Cloth bellows close the gap under a lifting deck. Their top flange has to be clamped to the deck's underside all round, and this part does the clamping from below.

Take the bellows' centre as datum. Over the pleats they measure 560 × 626 mm. The cloth's neck, under the flange, is 500 × 566 mm. With the deck down, only 4.4 mm is left between the flange and the fold beneath it. The cloth is 0.6 mm thick.

Eight M4 screws come down through the deck: at ±269 mm across with ±167.5 mm along, and at ±153 mm across with ±301 mm along. They reach 3.4 mm past the cloth, and there is no access for nuts.

The load is the cloth's own 230 g and an occasional snag, say 50 N. Dust, no water. 200 a year.

A flat ring that lies in the last fold does it. The gap of 4.4 mm sets the thickness at 4 mm, and the ring carries the threads itself, since no nut fits.

The screws engage 3.4 mm, nearly five turns of M4. In S235 that is ample for clamping cloth; in soft aluminium so few turns would strip more easily.

Outside, the ring is 556 × 622 mm, 2 mm inside the pleats' tips, so it stays hidden. Inside it is 502 × 568 mm, 1 mm clear of the neck all round. That makes a band 27 mm wide, stiff enough to press the flange between screws that stand far apart. The outer corners are rounded to 6 mm, so they do not cut the cloth. At each lift the cloth also bends round the lower inner edge, 1 mm away, and left sharp from the laser that edge would chafe it. So the ring's edges, inner and outer, are broken by 0.3 mm on both faces before painting.

It is laser-cut in one piece, chamfered, tapped and painted. The flexible flange is tucked through the opening at assembly.

The part in build123d (millimetres):

```python
"""Bellows frame. The bellows' centre lies at x = 0, y = 13; z = 0 is the ring's underside."""

from build123d import *

EDGE_BREAK = 0.3  # chamfer on the cut edges, as the cloth bends round them
BODY_L = 840
BELLOWS_X = 280
BELLOWS_Y = 313
BELLOWS_MID = 13
CLAMP_HOLES = [(s * x, BELLOWS_MID + t * y) for x, y in ((269, 167.5), (153, 301)) for s in (1, -1) for t in (1, -1)]
CLAMP_T = 4
FOLD = 30


def holes(spots, d, plane=Plane.XY, depth=None):
    """Feature: holes into the plane's back, or right through."""
    with BuildSketch(plane) as circles:
        with Locations(*spots):
            Circle(d / 2)
    extrude(circles.sketch, amount=-depth if depth else BODY_L, both=not depth, mode=Mode.SUBTRACT)


def pad(w, h, z0, z1, r=0, at=(0, 0), mode=Mode.ADD):
    """Feature: a rectangular boss or pocket along z."""
    with BuildSketch(Plane.XY.offset(z0)) as outline:
        with Locations(at):
            RectangleRounded(w, h, r) if r else Rectangle(w, h)
    extrude(outline.sketch, amount=z1 - z0, mode=mode)


def bellows_plan(inset, z0, z1, r=0, mode=Mode.ADD):
    """Feature: a boss or pocket that stands so far in from the pleats' tips."""
    pad(2 * (BELLOWS_X - inset), 2 * (BELLOWS_Y - inset), z0, z1, r, (0, BELLOWS_MID), mode)


with BuildPart() as part:  # lies in the last fold, and clamps the upper flange under the deck
    bellows_plan(2, 0, CLAMP_T, 6)
    bellows_plan(FOLD - 1, 0, CLAMP_T, 2, Mode.SUBTRACT)
    chamfer(part.edges().filter_by(Plane.XY), EDGE_BREAK)
    holes(CLAMP_HOLES, 4)

result = part.part
```
